Inside an underwater vehicle's dry hull a small computer shares a tray with heavy power wiring. Give it a housing, open on top for a separate flat lid, to keep loose cores and screws off the board.

From the centre of the board: it is 86 × 55 mm, with holes for 2.9 mm tapping screws at ±38 and ±23 mm. A connector sits at each short end. With x lengthwise and y across, the plug at the +x end spans y = −17 to −1 mm, from 1.5 to 23.5 mm above the board's underside; the one at the −x end spans y = 1 to 15 mm, from 3 to 25 mm. A third plug, with four 1 mm cores, goes on from above and ends at 24 mm; its cores leave at an end. Solder joints stick out below.

The tray is flat and has two M3 threads, 37 mm to either side of the centre across the board; long screws go through lid and housing into them. You have 110 mm lengthwise, 90 across and 60 in height. The load is only the board, about 40 g, and its cables. Ten a year.

This is an open box, printed solid in PETG with its floor down. The plastic insulates, and ten a year don't pay for a mould.

It measures 98 × 64 × 42 mm with 2.4 mm walls. The board has 3.6 mm free at each end and 2.1 at each side. Four posts of 7 mm diameter hold it 9 mm above the tray, which leaves 6.6 mm over the floor for solder joints. Their 2.3 mm pilots take the tapping screws. The tallest plug ends at 34 mm, under the lid.

Each end has a window with at most 2 mm round its plug: from 10 to 34.5 mm above the tray and y = −19 to 1 mm at the +x end, from 10 to 36 mm and y = −1 to 17 mm at the other. The board drops in from above, and the plugs at its ends go in with the box in place. Plain cutouts of 36 mm, up to the rim, would leave 19 mm open beside each plug, and a loose core or screw could reach the board there. The third plug's cores leave through a hole of their own at the +x end, 4 mm wide and 4.5 high. With the plug on them, they are laid into it one by one from above, through a slit of 1.6 mm.

The two long screws run in columns outside the side walls, 37 mm from the centre, with 3.4 mm holes. The columns are as tall as the box, so the screws clamp lid and box to the tray without bending an ear.

The model, in OpenSCAD:

```openscad
// Computer box.

$fn = 96;

CLEAR = 3.4;
PILOT = 2.3;
BOX = [98, 64, 42];
BOX_WALL = 2.4;
BOX_EAR = 37;
COMPUTER_HOLES = [76, 46];
COMPUTER_Z = 9;
// Openings in the end walls: end, y from and to, height from and to
OPENINGS = [
    [1, -19, 1, COMPUTER_Z + 1, 34.5],  // plug
    [-1, -1, 17, COMPUTER_Z + 1, 36],  // plug
    [1, 8, 12, 34, 38.5],  // the third plug's cores
    [1, 9.2, 10.8, 38, BOX[2] + 1],  // slit from the rim, by which they go in
];
eps = 0.01;

module rounded_rectangle(length, width, r) {
    offset(r) square([length - 2 * r, width - 2 * r], center = true);
}

module box_plan() {
    difference() {
        union() {
            rounded_rectangle(BOX[0], BOX[1], 4);
            hull()
                for (y = [-BOX_EAR, BOX_EAR])
                    translate([0, y]) circle(d = 9);
        }
        for (y = [-BOX_EAR, BOX_EAR])
            translate([0, y]) circle(d = CLEAR);
    }
}

module at_computer_holes() {
    for (x = [-1, 1], y = [-1, 1])
        translate([x * COMPUTER_HOLES[0] / 2, y * COMPUTER_HOLES[1] / 2, 0])
            children();
}

module shell() {
    length = BOX[0];
    width = BOX[1];
    height = BOX[2];
    difference() {
        linear_extrude(height) box_plan();
        translate([0, 0, BOX_WALL])
            linear_extrude(height)
                rounded_rectangle(length - 2 * BOX_WALL, width - 2 * BOX_WALL, 1.6);
        for (o = OPENINGS)
            translate([o[0] * length / 2 - 1.5 * BOX_WALL, o[1], o[3]])
                cube([3 * BOX_WALL, o[2] - o[1], o[4] - o[3]]);
    }
}

difference() {
    union() {
        shell();
        at_computer_holes() cylinder(r = 3.5, h = COMPUTER_Z);
    }
    at_computer_holes()
        translate([0, 0, -eps]) cylinder(d = PILOT, h = COMPUTER_Z + 2 * eps);
}
```
